The rear panel of a gas cabinet is set back under the deck. This part roofs the recess and closes the extracted gas bay above the panel. 60 a year.

Datum: the lower inner edge of the rear top rail, at mid-width. Forward means into the cabinet.

- Width between the side rails: 540 mm.
- The part joins the rear rail, flush with its underside. The rail's edge is rounded to 2.5 mm; the datum is where its flat faces would meet.
- The rear panel's outer face is 80 mm forward. The panel is 1.5 mm thick, and its top edge is 2 mm below the datum. The roof must reach past it.
- A deck support comes down to 2 mm above the datum, between 17 and 21 mm forward.
- The deck's underside is 27 mm above the datum.
- The frame's M4 earth stud sits here, 155 mm to the left seen from the front and 13 mm up. It points forward into the bay and needs bare metal under its terminal.

Without a roof, the extraction would draw room air over the top of the rear panel instead of through the bay. A folded sheet narrows that opening to a 2 mm slot. It is 537 mm wide and 85 mm deep, so its front edge lies 3.5 mm beyond the panel's inner face.

A sheet that filled the 540 mm between the side rails would have no play, and would jam if the welded rails stood at all close. At 537 mm it has 1.5 mm at each end, less than the slot over the panel.

The deck support leaves only 2 mm of height. Sheet of 1.5 mm passes under it with 0.5 mm to spare, and 2 mm sheet would touch. I chose DC01 because it folds and welds easily.

The front edge is turned up 22 mm. That lip stiffens the one long edge that no rail holds, and stays 5 mm below the deck. It also gives the earth stud an upright face, with a 4 mm hole to press it into.

The rear edge is welded to the rail and the seam dressed flush. Powder coating follows, with the stud's seat masked so that the earth terminal meets bare steel.

The model, in FreeCAD:

```python
"""Soffit. Roof of the rear recess, flush with the top rail's underside. The weld that fills the groove along the rail's rounded edge is not drawn"""

import math

import FreeCAD as App
import Part
from FreeCAD import Vector

CABINET = 600
TUBE = 30
SPAN = CABINET - 2 * TUBE
GAP = 1.5  # between each end and its side rail
WIDTH = SPAN - 2 * GAP
REAR_Y, REAR_T = 190, 1.5
SOFFIT_LAP = 5
SOFFIT_LIP = 22
FRAME_EARTH_AT = (-155, 13)

depth = SPAN / 2 - REAR_Y + SOFFIT_LAP


def point(y, z):
    return Vector(-WIDTH / 2, y, z)


def bend(r):
    """Quarter bend of radius r between the lip and the roof."""
    c = 2 * REAR_T
    m = r * math.sqrt(0.5)
    return Part.Arc(
        point(-depth + c - r, c),
        point(-depth + c - m, c - m),
        point(-depth + c, c - r),
    ).toShape()


# Section of the sheet; inner bend radius REAR_T
outer = bend(2 * REAR_T)
inner = bend(REAR_T)
section = Part.Wire([
    Part.makeLine(point(-depth, SOFFIT_LIP), point(-depth, 2 * REAR_T)),
    outer,
    Part.makeLine(point(-depth + 2 * REAR_T, 0), point(0, 0)),
    Part.makeLine(point(0, 0), point(0, REAR_T)),
    Part.makeLine(point(0, REAR_T), point(-depth + 2 * REAR_T, REAR_T)),
    inner,
    Part.makeLine(point(-depth + REAR_T, 2 * REAR_T), point(-depth + REAR_T, SOFFIT_LIP)),
    Part.makeLine(point(-depth + REAR_T, SOFFIT_LIP), point(-depth, SOFFIT_LIP)),
])
soffit = Part.Face(section).extrude(Vector(WIDTH, 0, 0))

x, z = FRAME_EARTH_AT
soffit = soffit.cut(Part.makeCylinder(4 / 2, REAR_T, Vector(x, -depth, z), Vector(0, 1, 0)))

result = soffit
Part.show(result)
```
